Please design the cap that keeps water and dirt out of an accessory socket on the stern of a small floating drone. Anglers pull it off and push it back with wet fingers, without tools.

Datum is the socket's axis on the shelf it stands on; y points aft. The socket has a flange 11 mm across and 1.6 mm high, then a round body 8 mm across up to 5.6 mm. The shelf is sunk into the hull. Its outline runs round a 9 mm radius at the axis and 3 mm radii at (±19, 17), with walls leaning out 2°. About 11 mm behind the axis it runs out into the hull's falling slope, so aft it is open. The hull's rim is an ellipse that reaches 77 mm to each side and 127 mm fore and aft of the hull's middle, which lies 104 mm ahead of the axis. Above there is free room.

It lives in sun, rain and lake water. We need 4,000 a year.

The cap must hold by grip alone, so it is moulded in TPE, a rubber that stretches over the socket. The bore is 7.8 mm on the 8 mm body, 0.1 mm of squeeze all round. At its foot it widens to 11.2 mm and 1.7 mm high, which clears the socket's flange, so the plate can lie down on the shelf. The bore is 5.9 mm deep under a 1.6 mm roof.

A 1.6 mm plate follows the shelf's outline with 0.4 mm of gap and covers the recess. Aft it is cut off along the curve of the hull's rim, 8.8 mm inside it, and so ends 14.2 mm behind the axis. The dome over the socket is 7.5 mm high, tapers by 4° for the mould, and has a 1.2 mm rounded edge.

A tab 3 mm wide runs aft to 16.5 mm from the axis. There the hull already falls away, so a nail gets under it and peels the cap off.

CAD program (FreeCAD, mm):

```python
"""Socket cap."""

import math
import FreeCAD as App
import Part
from FreeCAD import Vector

FLANGE_X, FLANGE_Y = 77, 127
SOCKET_Y = 104
SHELF = [(0, SOCKET_Y, 9), (-19, 121, 3), (19, 121, 3)]


def slope(degrees):
    return math.tan(math.radians(degrees))


def outline(points):
    return Part.makePolygon([Vector(*p) for p in points + points[:1]])


def wedge(*levels):
    """A drafted block through rectangles (z, x0, x1, y0, y1)."""
    return Part.makeLoft([outline([(x0, y0, z), (x1, y0, z), (x1, y1, z), (x0, y1, z)]) for z, x0, x1, y0, y1 in levels], True, True)


def belt(circles, z=0.0, grow=0.0):
    """The outline that runs round circles (x, y, radius), each grown by the same amount."""
    mx = sum(x for x, _, _ in circles) / len(circles)
    my = sum(y for _, y, _ in circles) / len(circles)
    ring = sorted(((Vector(x, y, z), r + grow) for x, y, r in circles), key=lambda c: math.atan2(c[0].y - my, c[0].x - mx))
    pairs = list(zip(ring, ring[1:] + ring[:1]))
    normals = [math.atan2((b - a).y, (b - a).x) - math.acos((ra - rb) / (b - a).Length) for (a, ra), (b, rb) in pairs]

    def on(centre, r, angle):
        return centre + Vector(r * math.cos(angle), r * math.sin(angle), 0)

    edges = []
    for k, ((a, ra), (b, rb)) in enumerate(pairs):
        before, after = normals[k - 1], normals[k]
        middle = before + (after - before) % math.tau / 2
        edges.append(Part.Arc(on(a, ra, before), on(a, ra, middle), on(a, ra, after)).toShape())
        edges.append(Part.LineSegment(on(a, ra, after), on(b, rb, after)).toShape())
    return Part.Wire(edges)


def pad(circles, z0, z1, draft=0.0, grow=0.0):
    """That outline from z0 to z1, narrowing by the draft."""
    if not draft:
        return Part.Face(belt(circles, z0, grow)).extrude(Vector(0, 0, z1 - z0))
    return Part.makeLoft([belt(circles, z0, grow), belt(circles, z1, grow - abs(z1 - z0) * slope(draft))], True, True)


def oval(z0, z1, ring):
    """The ellipse of the hull's rim, about the hull's middle, from z0 to z1 at a distance inward from the rim."""
    centre = Vector(0, -SOCKET_Y, z0)
    ellipse = Part.Ellipse(centre + Vector(0, ring - FLANGE_Y, 0), centre + Vector(FLANGE_X - ring, 0, 0), centre)
    return Part.Face(Part.Wire([ellipse.toShape()])).extrude(Vector(0, 0, z1 - z0))


cap = pad([(x, y - SOCKET_Y, r) for x, y, r in SHELF], 0, 1.6, grow=-0.4)
cap = cap.common(oval(-1, 3, 8.8))
cap = cap.fuse(pad([(0, 0, 7.2), (0, 3, 7.2)], 0, 7.5, 4)).removeSplitter()
cap = cap.makeFillet(1.2, [e for e in cap.Edges if e.CenterOfMass.z > 7.4])
cap = cap.fuse(wedge((0, -1.5, 1.5, 9, 16.5), (2.6, -1.4, 1.4, 9, 16.3))).removeSplitter()
cap = cap.cut(Part.makeCylinder(5.6, 1.7))
cap = cap.cut(Part.makeCylinder(3.9, 5.9))

result = cap.removeSplitter()
Part.show(result)
```
